A classroom robot's base needs a top whose upper face stands 24 mm above a flat lower plate, held by M3 × 10 screws that rise through that 2 mm plate at (4, 0), (67, −44), (91, −44), (55, 44) and (89, 44), with x back from the front and y to the far side, in mm. A micro servo lies on it, output at (16.5, 11.5), body 22.5 × 11.8 centred at y 6.15, M2 ear screws at y 20.15 and −7.85, bringing 0.18 N m of turning and 0.077 N m of tipping; other parts rise through it within x 37 to 74 and y −27 to 31, a 12 mm square switch at (84, −17), and four M7 bushes at x 107, y ±10.5 and ±31.5. On the near side an 11 mm plug enters at x 77.7, 13 mm up, and x 41 to 53.5 stays open for USB; yearly need 3,000.

The top has to be held 24 mm up at five screws. Folding three uprights down from the same sheet does this without separate pillars, so the part is one laser-cut blank of 2 mm acrylic with three hot folds. Notches at the fold ends keep the sheet from cracking.

Each upright has a 3.3 mm slot for every screw, crossed by a 5.7 × 2.6 mm slot that holds an M3 nut from turning. The screw reaches 8 mm into the upright and the slot is 8.5 mm deep.

The near upright starts at x 54, just clear of the USB socket. A 12 mm gap above a 7 mm sill passes the power plug.

The main window is 42 × 63 mm, and the switch gets a 14 mm square hole with 1 mm to spare all round. The servo drops into a 23 × 12.4 mm window, with its ears on top. When the load tips it forward, the ears pry about their edge, 5.9 mm from the screws: 0.077 / 0.0059 = 13 N, shared by two screws.

The part in CadQuery (millimetres):

```python
"""Upper deck."""

import math

import cadquery as cq

T = 2
BEND_R = 2
FOLD = BEND_R + T
RELIEF = 1.5  # a notch at each end of a fold keeps the sheet from cracking
M3_HOLE, M2_HOLE = 3.3, 2.3
DECK_L, DECK_R = 122, 4
NOSE_HALF = 20
UPPER_HALF = 45
UPPER_NOSE_X = 3
WALL_H = 24
FRONT_WALL = (-16, 16)
NEAR_WALL, FAR_WALL = (54, 102), (42, 102)
JACK_GAP_W, JACK_SILL = 12, 7  # passes a 5.5 x 2.1 plug with a body of 11 to the controller's power jack
NEAR_SCREWS, FAR_SCREWS = (67, 91), (55, 89)
SLOT_H, NUT_SLOT, NUT_LEDGE = 8.5, (5.7, 2.6), 2.2  # takes an ISO 4032 M3 nut
WINDOW_X, WINDOW_Y, BUTTON_HOLE = (33, 75), (-28, 35), 14
BASE_AXIS = (16.5, 11.5)
SERVO_L = 22.5
SERVO_W = 11.8
SERVO_MID = (SERVO_W - SERVO_L) / 2
EAR_PITCH = 28
EAR_HOLES = (SERVO_MID + EAR_PITCH / 2, SERVO_MID - EAR_PITCH / 2)
SERVO_WINDOW = (23, 12.4)
UNO_AT = (85.5, -37.5)
UNO_JACK_Y = 7.8
JACK_GAP = tuple(UNO_AT[0] - UNO_JACK_Y + side * JACK_GAP_W / 2 for side in (-1, 1))
BUTTON_AT = (84, -17)
KNOB_X = 107
KNOB_PITCH = 21
KNOBS = [(KNOB_X, (1.5 - k) * KNOB_PITCH) for k in range(4)]
BUSH_D = 7


def mid(span):
    return (span[0] + span[1]) / 2


def size(span):
    return span[1] - span[0]


def sheet():
    """The workplane at the underside of the deck."""
    return cq.Workplane("XY", origin=(0, 0, WALL_H - T))


def fold_notch(span):
    """The room for a fold along x, outer face at y = 0, with a round notch at both ends."""
    a, b = span
    r = RELIEF / 2
    return (
        sheet()
        .moveTo(a - RELIEF, -T)
        .lineTo(a - RELIEF, FOLD)
        .threePointArc((a - r, FOLD + r), (a, FOLD))
        .lineTo(b, FOLD)
        .threePointArc((b + r, FOLD + r), (b + RELIEF, FOLD))
        .lineTo(b + RELIEF, -T)
        .close()
        .extrude(T)
    )


def wall(span, screws, gap=None):
    """An upright and its fold along x, outer face at y = 0, with a cross slot for each screw and nut."""
    z = WALL_H - FOLD
    k = math.sqrt(0.5)
    body = (
        cq.Workplane("YZ", origin=(span[0], 0, 0))
        .lineTo(0, z)
        .threePointArc((FOLD - FOLD * k, z + FOLD * k), (FOLD, WALL_H))
        .lineTo(FOLD, WALL_H - T)
        .threePointArc((FOLD - BEND_R * k, z + BEND_R * k), (T, z))
        .lineTo(T, 0)
        .close()
        .extrude(size(span))
    )
    for u in screws:
        body = body.cut(cq.Workplane("XZ").center(u, SLOT_H / 2).rect(M3_HOLE, SLOT_H).extrude(-T))
        body = body.cut(cq.Workplane("XZ").center(u, NUT_LEDGE + NUT_SLOT[1] / 2).rect(*NUT_SLOT).extrude(-T))
    if gap:
        body = body.cut(
            cq.Workplane("XZ")
            .center(mid(gap), (JACK_SILL + WALL_H) / 2)
            .rect(size(gap), WALL_H - JACK_SILL)
            .extrude(-FOLD)
        )
    return body


def at_front(part):
    return part.rotate((0, 0, 0), (0, 0, 1), -90).translate((UPPER_NOSE_X, 0, 0))


def at_near(part):
    return part.translate((0, -UPPER_HALF, 0))


def at_far(part):
    return part.mirror("XZ").translate((0, UPPER_HALF, 0))


corner_x = UPPER_NOSE_X + UPPER_HALF - NOSE_HALF
deck = (
    sheet()
    .polyline([
        (UPPER_NOSE_X, -NOSE_HALF),
        (corner_x, -UPPER_HALF),
        (DECK_L, -UPPER_HALF),
        (DECK_L, UPPER_HALF),
        (corner_x, UPPER_HALF),
        (UPPER_NOSE_X, NOSE_HALF),
    ])
    .close()
    .extrude(T)
    .edges("|Z")
    .fillet(DECK_R)
)

window = (
    sheet()
    .center(mid(WINDOW_X), mid(WINDOW_Y))
    .rect(size(WINDOW_X), size(WINDOW_Y))
    .extrude(T)
    .edges("|Z")
    .fillet(1.5)
)
button = sheet().center(*BUTTON_AT).rect(BUTTON_HOLE, BUTTON_HOLE).extrude(T).edges("|Z").fillet(1)

# The window and screw holes of a micro servo, about its output.
servo_window = (
    sheet()
    .center(BASE_AXIS[0], BASE_AXIS[1] + SERVO_MID)
    .rect(SERVO_WINDOW[1], SERVO_WINDOW[0])
    .extrude(T)
)
servo_screws = (
    sheet()
    .pushPoints([(BASE_AXIS[0], BASE_AXIS[1] + y) for y in EAR_HOLES])
    .circle(M2_HOLE / 2)
    .extrude(T)
)
knobs = sheet().pushPoints(KNOBS).circle((BUSH_D + 0.5) / 2).extrude(T)

deck = deck.cut(window).cut(button).cut(servo_window).cut(servo_screws).cut(knobs)

deck = (
    deck.cut(at_front(fold_notch(FRONT_WALL)))
    .cut(at_near(fold_notch(NEAR_WALL)))
    .cut(at_far(fold_notch(FAR_WALL)))
)

result = (
    deck.union(at_front(wall(FRONT_WALL, [0])))
    .union(at_near(wall(NEAR_WALL, NEAR_SCREWS, JACK_GAP)))
    .union(at_far(wall(FAR_WALL, FAR_SCREWS)))
)
```
